- **Job:** hold a robot's computer, power board, converter, radio and vision board upright, back to back, behind a service hatch. Together they weigh about 3 kg. 20 a year.
- **Datum:** centre line, and the top of the deck below.
- **Supports:** two posts, 30 mm square, 115 mm to each side, with M4 slot nuts at heights 35 and 395.
- **Hatch side:** computer, holes ±91 across and ±75 about height 110; power board 130 × 170, holes ±61 across at heights 219, 300 and 381.
- **Far side:** vision board, holes ±76 across and ±56 about height 115; converter, M4 threads ±60 at height 255; radio, M4 threads ±35 at height 355.
- **Service:** every screw is driven from the hatch side, except the vision board's.
- **Cables:** bundles up to 25 mm pass through beside the power board's upper half.
- **Room:** 330 wide, 500 high.

Everything here is a flat pattern of holes, so the part is a flat sheet: 5052 aluminium, 3 mm thick, laser-cut to 260 × 400 mm with 6 mm corners. The width reaches the outer edges of the posts. No fold is needed for 3 kg held at four points.

The service rule sets the kind of hole. Converter and radio have threads of their own, so their screws pass from the hatch side through 4.5 mm clearance holes, before the power board covers them. The computer's screws go into M4 threads in the sheet, and the boards stand on standoffs in M3 threads. The post holes are 5.5 mm, which leaves some play to line up with the slot nuts.

Two 32 mm holes, 82 mm to each side at height 330, take grommets for the cable bundles. They pass the power board's edge by 1 mm. Small and threaded holes are made in a jig after cutting.

The model, in CadQuery:

```python
"""Electronics panel. Carries the computer, converter, radio and two boards.

x runs across from the centre line. y is the height above the floor; the top of the deck lies at y = 385. The hatch side is z = 3.
"""

import cadquery as cq

WAY_D = 32
UPPER_POSTS = (45, 115, 40)
PANEL_Z = (400, 800)
PANEL_W = 260
PANEL_HOLES = (420, 780)
COMPUTER_Z, COMPUTER_HOLES, POWER_Z, POWER_BOARD = 495, (91, 75), 685, (130, 170)
VISION_Z, VISION_BOARD, CONVERTER_Z, CONVERTER_HOLES, RADIO_Z, RADIO_HOLES, PANEL_WAYS = 500, (160, 120), 640, 60, 740, 35, ((-82, 715), (82, 715))
BOARD_EDGE = 4
CLEAR = {2: 2.4, 3: 3.4, 4: 4.5, 5: 5.5, 6: 6.6, 8: 9}


def corners(a, b, x=0, y=0):
    return [(x + i * a, y + j * b) for i in (-1, 1) for j in (-1, 1)]


def board_holes(size):
    """At the corners, and halfway up a tall board."""
    x, y = size[0] / 2 - BOARD_EDGE, size[1] / 2 - BOARD_EDGE
    return corners(x, y) + [(-x, 0), (x, 0)] * (size[1] > 150)


def panel_holes():
    """Across and up the panel: for the posts, for boxes screwed through it, for the computer's flange, and for the boards' standoffs."""
    posts = [(side * UPPER_POSTS[1], z) for side in (1, -1) for z in PANEL_HOLES]
    boxes = [(side * y, z) for y, z in ((CONVERTER_HOLES, CONVERTER_Z), (RADIO_HOLES, RADIO_Z)) for side in (1, -1)]
    boards = [(y, z + dz) for size, z in ((POWER_BOARD, POWER_Z), (VISION_BOARD, VISION_Z)) for y, dz in board_holes(size)]
    return posts, boxes, corners(*COMPUTER_HOLES, 0, COMPUTER_Z), boards


panel = (
    cq.Workplane("XY")
    .center(0, sum(PANEL_Z) / 2)
    .rect(PANEL_W, PANEL_Z[1] - PANEL_Z[0])
    .extrude(3)
    .edges("|Z")
    .fillet(6)
)
for points, d in zip(panel_holes(), (CLEAR[5], CLEAR[4], 4, 3)):
    panel = panel.faces(">Z").workplane(origin=(0, 0, 3)).pushPoints(points).hole(d)
panel = panel.faces(">Z").workplane(origin=(0, 0, 3)).pushPoints(PANEL_WAYS).hole(WAY_D)  # cable ways

result = panel
```
